Cover the controller of a classroom robot so that pupils can see it, plug into it and build toy bricks on top, up to 0.1 kg. The yearly need is 20,000.

Heights count from the board's top, places from the middle of its front edge, x to the robot's left and y to its rear; the board is 70 × 89 mm. M4 pan-head screws, 7 mm across the head, clamp the lid and board at (±12, 7) and (±31, 73). The lower shell's rim is at height 0. On both long sides are cable jacks at y = 21.1 and 36.1, 14.5 mm high, and pin headers 5.6 mm high at y = 4.3 and 10.8. Along the rear edge, buttons, a switch and the battery socket stand at x = -29.5, -18.5, -3, 21.5 and 29.5. At x = 11 the lower shell has a notch for a USB plug, but the board has no socket there. A module centred at (-13, 53.8) rises to 15.3 mm. Its micro USB socket faces the right side at 12.6 to 15.3 mm and takes a grip of 10.6 × 8.5 mm. Bricks have 4.8 mm studs on an 8 mm grid.

Clear PC lets pupils see the board and takes knocks, so I mould the lid in it with 1.6 mm walls. The roof is gently curved and passes over the 15.3 mm module with more than 1 mm to spare.

Nearly all the openings start at the rim. They are then plain notches that the two mould halves can form, and the lid lifts off past the jacks. The module's USB socket is too high for that. It gets a bay 14 mm wide in the lid's shoulder, open to the top, which the mould also forms without a slide.

The rear wall is closed at x = 11, above the shell's notch. An opening for a USB plug there, 11.5 mm wide and 6 mm high, would have no socket behind it and only bare the board. I ask the lower shell's designer to close the notch too, which is 11.5 mm wide and goes 3.25 mm down from the rim.

Four wells of 7.6 mm take the screw heads down to a 2 mm floor that rests on the board, so the screws clamp solid material and do not pull on the roof.

A curved roof cannot seat a brick. A flat plinth at 20.1 mm stands above all of it and carries eight studs, 4.8 mm across and 1.8 high, in two rows 16 mm apart. Shallow raised creases decorate the front.

The model, in FreeCAD:

```python
"""Case lid. z = 0 is the board's top, x runs to the robot's left, and y = 0 lies 7.5 mm ahead of the board's front edge."""

import math
import FreeCAD as App
import Part
from FreeCAD import Vector

GRID = 8
CASE_HOLES = [(s * x, y) for x, y in ((12, 14.5), (31, 80.5)) for s in (1, -1)]
DRAFT = 1
BOARD_T = 1.6
BOARD_HOLE = 4.3
CONTROL_HALF = 35
JACK_Y = (28.6, 43.6)
HEADER_X = 22
NANO_AT = (-13, 61.3)
SOCKET_STRIP_H, PIN_STRIP_H = 8.5, 2.5
NANO_Z = SOCKET_STRIP_H + PIN_STRIP_H
USB_SOCKET, USB_ROOM = (5.4, 7.5, 2.7), (11.5, 9.2)  # micro USB, and the room for its largest grip, 10.6 x 8.5
POWER_X, MODE_X, RESET_X, BATTERY_PORT_X, UPLOAD_X = -29.5, 29.5, 21.5, -18.5, -3
CASE_WALL, TRAY_H, CASE_DRAFT, CASE_EDGE_R = 1.6, 5.6, 1.5, 2.4
CASE_PLAN = [(0, 2.3), (18, 3), (31, 6.4), (38.3, 14.5), (41.3, 25), (39.6, 38), (38, 50), (39.4, 64), (41.8, 80), (40.6, 91), (37.6, 99.6)]
ROOF_X = (0, 14, 30, 46)
ROOF_ROWS = [(-2, 8.4, 8.2, 6.6, 3.5), (14, 13.5, 13.5, 14.6, 12), (28, 17, 17.1, 18.4, 16.6), (44, 18.3, 18.4, 19.4, 17.6),
             (62, 18.5, 18.7, 19.6, 17.9), (82, 18.3, 18.5, 19.5, 17.9), (104, 16.6, 16.8, 18.2, 16.8)]  # y, then the height at each ROOF_X
PLINTH_HALF, PLINTH_Y, PLINTH_Z = 12, (36.5, 86), 20.1  # above all of the roof, so that a wide brick seats
STUD_D, STUD_H, STUD_Y = 4.8, 1.8, 69  # toy brick studs, 4.8 at a pitch of 8
CREASES, CREASE_W, CREASE_H = [((21.5, 11), (24.6, 23), (25.6, 38)), ((30.5, 11.5), (35.3, 19), (37, 27)), ((5.6, 19), (6.2, 24), (6, 29))], 1.6, 0.6
WELL_D = 7.6
WELL_FLOOR = 2
JACK_WINDOW, PORT_WINDOW = (11.6, 14.6), (14.4, 13.6, 6.4)
NANO_BAY_W, NANO_BAY_X = 14, -34.4  # a bay in the lid's shoulder, open above, for the programming plug
NANO_BAY_Z = NANO_Z + BOARD_T + (USB_SOCKET[2] - USB_ROOM[1]) / 2
REAR_WINDOWS = [(POWER_X, 5, 6.5), (BATTERY_PORT_X, 8.6, 7), (UPLOAD_X, 9, 5.5), (RESET_X, 3.4, 3.6), (MODE_X, 5, 6.5)]
SIDES = (1, -1)


def both_sides(points):
    """A half outline from the centre line outward and back, closed by its mirror image."""
    return [*points, *((-x, y) for x, y in reversed(points) if x)]


def outline(points, radii):
    """A closed polygon in XY, with a radius at the corners that radii names by their place."""
    corners = []
    for before, corner, after in zip([points[-1], *points[:-1]], points, [*points[1:], points[0]]):
        at = Vector(*corner, 0)
        radius = radii.get(corner, 0)
        if not radius:
            corners.append((at,))
            continue
        back = (Vector(*before, 0) - at).normalize()
        ahead = (Vector(*after, 0) - at).normalize()
        half = back.getAngle(ahead) / 2
        reach = radius / math.tan(half)
        middle = at + (back + ahead).normalize() * (radius / math.sin(half) - radius)
        corners.append((at + back * reach, middle, at + ahead * reach))
    edges = []
    for corner, following in zip(corners, [*corners[1:], corners[0]]):
        if len(corner) == 3:
            edges.append(Part.Arc(*corner).toShape())
        edges.append(Part.makeLine(corner[-1], following[0]))
    return Part.Wire(edges)


def mirrored(radii):
    return {(s * x, y): radius for (x, y), radius in radii.items() for s in SIDES}


def case_plan(inset, z):
    """The waisted plan of the case at height z, drawn in by inset."""
    _, rear = CASE_PLAN[-1]
    curve = Part.BSplineCurve()
    curve.interpolate([Vector(x, y, z) for x, y in [*((-x, y) for x, y in CASE_PLAN[:0:-1]), *CASE_PLAN]])
    edge = curve.toShape()
    steps = 2 * len(CASE_PLAN) + 8
    points = []
    for k in range(steps + 1):
        at = edge.getParameterByLength(edge.Length * k / steps)
        tangent = edge.tangentAt(at)
        points.append(edge.valueAt(at) + Vector(-tangent.y, tangent.x, 0) * inset)
    points[0].y = points[-1].y = rear - inset
    drawn_in = Part.BSplineCurve()
    drawn_in.interpolate(Points=points, Parameters=[float(k) for k in range(steps + 1)])
    return Part.Wire([drawn_in.toShape(), Part.makeLine(points[-1], points[0])])


def case_prism(inset, z0, z1):
    lean = math.tan(math.radians(CASE_DRAFT))
    return Part.makeLoft([case_plan(inset + abs(z) * lean, z) for z in (z0, z1)], True, True)


def under_roof(drop):
    """All that lies below the lid's saddle-shaped top, lowered by drop."""
    sections = []
    for y, *heights in ROOF_ROWS:
        right = [Vector(x, y, z - drop) for x, z in zip(ROOF_X, heights)]
        crown = [*(Vector(-p.x, y, p.z) for p in right[:0:-1]), *right]
        feet = [crown[-1], Vector(ROOF_X[-1], y, -TRAY_H), Vector(-ROOF_X[-1], y, -TRAY_H), crown[0]]
        curve = Part.BSplineCurve()
        curve.interpolate(Points=crown, Parameters=[p.x for p in crown])
        sections.append(Part.Wire([curve.toShape(), *(Part.makeLine(a, b) for a, b in zip(feet, feet[1:]))]))
    return Part.makeLoft(sections, True, False, False, 8)


def lid_form(inset, z0=0):
    """The lid as a solid, smaller all round by inset."""
    form = case_prism(inset, z0, PLINTH_Z + 5).common(under_roof(inset))
    top = max(form.Faces, key=lambda face: face.CenterOfMass.z)
    return form.makeFillet(CASE_EDGE_R - inset, top.Edges)


def notch(wide, high):
    """An opening that starts at the parting; a negative height goes down."""
    half = [(wide / 2 + abs(high) * math.tan(math.radians(DRAFT)), 0), (wide / 2, high)]
    return Part.Face(outline(both_sides(half), mirrored({half[1]: 1.5})))


def rear_notch(x, wide, high):
    opening = notch(wide, high)
    opening.Placement = App.Placement(Vector(x, CASE_PLAN[-1][1] + 3, 0), App.Rotation(Vector(1, 0, 0), 90))
    return opening.extrude(Vector(0, -7, 0))


def side_notch(s, y, wide, high, x0):
    """An opening in the side s, from outside the case in to x0."""
    reach = CASE_PLAN[4][0] + 4
    opening = notch(wide, high)
    opening.Placement = App.Placement(Vector(s * reach, y, 0), App.Rotation(Vector(1, 1, 1), 120))
    return opening.extrude(Vector(-s * (reach - x0), 0, 0))


def lid_notches():
    """Openings for plugs and buttons."""
    notches = []
    for s in SIDES:
        for y in JACK_Y:
            notches.append(side_notch(s, y, *JACK_WINDOW, CONTROL_HALF - 1))
        notches.append(side_notch(s, *PORT_WINDOW, HEADER_X))
    for window in REAR_WINDOWS:
        notches.append(rear_notch(*window))
    return notches


def lid_bay():
    sections = []
    for rise in (0, PLINTH_Z):
        grow = rise * math.tan(math.radians(3 * DRAFT))
        x0, x1 = NANO_BAY_X - NANO_BAY_W - grow, NANO_BAY_X + grow
        y0, y1 = NANO_AT[1] - NANO_BAY_W / 2 - grow, NANO_AT[1] + NANO_BAY_W / 2 + grow
        corners = [(x0, y0), (x1, y0), (x1, y1), (x0, y1)]
        section = outline(corners, {corner: 1 + grow for corner in corners})
        sections.append(section.translated(Vector(0, 0, NANO_BAY_Z + rise)))
    return Part.makeLoft(sections, True, True)


def lid_plinth(inset):
    """The flat top that carries the studs, smaller all round by inset."""
    front, rear = PLINTH_Y
    sections = []
    for depth in (0, 3.2):
        edge = inset - depth * math.tan(math.radians(10 * DRAFT))
        half = [(PLINTH_HALF - edge, front + edge), (PLINTH_HALF - edge, rear - edge)]
        section = outline(both_sides(half), mirrored({half[0]: 10 - edge, half[1]: 2.5 - edge}))
        sections.append(section.translated(Vector(0, 0, PLINTH_Z - inset - depth)))
    return Part.makeLoft(sections, True, True)


def lid_wells(grow, z0):
    """The four screw wells, wider by grow, from z0 up."""
    tall, lean = PLINTH_Z + 4, math.tan(math.radians(DRAFT))
    return [Part.makeCone(WELL_D / 2 + grow, WELL_D / 2 + grow + tall * lean, tall, Vector(x, y, z0)) for x, y in CASE_HOLES]


def arc_slot(points, width, z):
    """A face at height z along the arc through three points, with round ends."""
    start, middle, end = [Vector(x, y, z) for x, y in points]
    arc = Part.Arc(start, middle, end).toShape()
    centre = arc.Curve.Center
    outer, inner = [[p + (p - centre).normalize() * (s * width / 2) for p in (start, middle, end)] for s in SIDES]
    start_tip = start - arc.tangentAt(arc.FirstParameter) * (width / 2)
    end_tip = end + arc.tangentAt(arc.LastParameter) * (width / 2)
    return Part.Face(Part.Wire([
        Part.Arc(*outer).toShape(),
        Part.Arc(outer[-1], end_tip, inner[-1]).toShape(),
        Part.Arc(*reversed(inner)).toShape(),
        Part.Arc(inner[0], start_tip, outer[0]).toShape(),
    ]))


slots = []
for s in SIDES:
    for arc in CREASES:
        slot = arc_slot([(s * x, y) for x, y in arc], CREASE_W, PLINTH_Z + 2)
        slots.append(slot.extrude(Vector(0, 0, -PLINTH_Z)))
creases = Part.makeCompound(slots).common(under_roof(-CREASE_H))

room = lid_form(CASE_WALL, -1).fuse(lid_plinth(CASE_WALL)).removeSplitter()
room = room.cut(lid_wells(CASE_WALL - 0.2, 0))

studs = [Part.makeCylinder(STUD_D / 2, STUD_H, Vector(x * GRID, STUD_Y + y * GRID, PLINTH_Z))
         for x in (-1, 1) for y in (-1.5, -0.5, 0.5, 1.5)]
lid = lid_form(0).fuse(creases).fuse(lid_plinth(0)).fuse(studs).removeSplitter()
lid = lid.cut(room)
lid = lid.cut(lid_wells(0, WELL_FLOOR))
lid = lid.cut([Part.makeCylinder(BOARD_HOLE / 2, 3 * WELL_FLOOR, Vector(x, y, -1.5 * WELL_FLOOR)) for x, y in CASE_HOLES])
lid = lid.cut(lid_notches())
lid = lid.cut(lid_bay())

result = lid
Part.show(result)
```
